A desk phone stand has a plastic foot that screws onto its base, or onto a camera tripod. This nut is the thread in that foot.

- Thread: 1/4-20 UNC, ISO 1222, usable to 5.5 mm deep or more. The base's stud reaches 4.7 mm in.
- Datum: the mouth, flush with the foot's underside. The plastic round it is 17 mm across and closes over it 8 mm up.
- The plastic is formed round the nut, which stands on a pin through its bore.
- Load: a tipping moment of 0.6 N m, taken at the edge of a 23 mm radius face, pulls with about 26 N. Users also tighten and loosen it by hand, many times.
- 200,000 a year.

The thread is used again and again against steel screws, so it is metal. Brass C360 turns and taps cleanly, and the whole nut comes off the bar in one chucking.

At 6 mm long it gives 4.7 turns of thread and leaves 1.3 mm beyond the stud's tip. An outside of 10.6 mm leaves about 2.1 mm of brass round the thread and 3.2 mm of plastic round the nut.

A groove 1.5 wide and 1 deep runs round the middle. The plastic fills it and carries the pull on a ring of 30 mm²: 26/30 = 0.9 MPa from tipping. Tightening pulls far harder: some 0.5 N m by hand gives 0.5/(0.2 × 0.00635) = 390 N. On the base, the nut's flush end bears on the base and takes most of that. On a tripod with a soft pad the groove takes nearly all: 390/30 = 13 MPa, where the foot's ABS yields at about 40 and creeps well below that. A groove 0.5 deep would do for tipping, but its ring is only 16 mm²: tightening would put 390/16 = 24 MPa on it, too much for ABS to hold for long. The deeper groove still leaves 1.1 mm of brass under it. Turning is resisted by a knurl made in the same chucking (not drawn). Both ends have a 0.4 mm chamfer and are alike, so the nut can go on its pin either way up.

The part in build123d (millimetres):

```python
"""Tripod nut."""

import math
from build123d import *

tripod_d = 6.35
nut_d, nut_h, nut_edge, nut_groove_w, nut_groove_t = 10.6, 6, 0.4, 1.5, 1  # the groove's depth carries the pull of tightening
ADD = Mode.ADD
CUT = Mode.SUBTRACT
ON_PLANE = (Align.CENTER, Align.CENTER, Align.MIN)


def tan(degrees):
    return math.tan(math.radians(degrees))


def outline(plane, *corners):
    """A polygon; a third number rounds that corner."""
    with BuildSketch(plane) as s:
        Polygon(*(c[:2] for c in corners), align=None)
        for u, v, r in (c for c in corners if len(c) == 3):
            fillet(s.vertices().sort_by_distance((u, v, 0))[0], r)
    return s.sketch


def posts(plane, d, height, spots=((0, 0),), taper=0, mode=ADD):
    """Round bosses or holes on a plane; a negative height runs the other way."""
    for u, v in spots:
        seat = Plane(plane.from_local_coords((u, v)), x_dir=plane.x_dir, z_dir=plane.z_dir * math.copysign(1, height))
        with Locations(seat):
            if taper:
                Cone(d / 2, d / 2 - abs(height) * tan(taper), abs(height), align=ON_PLANE, mode=mode)
            else:
                Cylinder(d / 2, abs(height), align=ON_PLANE, mode=mode)


def holes(plane, d, depth, spots=((0, 0),), taper=0):
    posts(plane, d, depth, spots, taper, CUT)


def spin(*corners, mode=ADD):
    """Revolves a section (radius, z) about z."""
    revolve(outline(Plane.XZ, *corners), Axis.Z, mode=mode)


r, low, high = nut_d / 2, (nut_h - nut_groove_w) / 2, (nut_h + nut_groove_w) / 2
with BuildPart() as part:
    spin((0, 0), (r - nut_edge, 0), (r, nut_edge), (r, low), (r - nut_groove_t, low), (r - nut_groove_t, high), (r, high), (r, nut_h - nut_edge), (r - nut_edge, nut_h), (0, nut_h))
    holes(Plane.XY, tripod_d, nut_h)

result = part.part
```
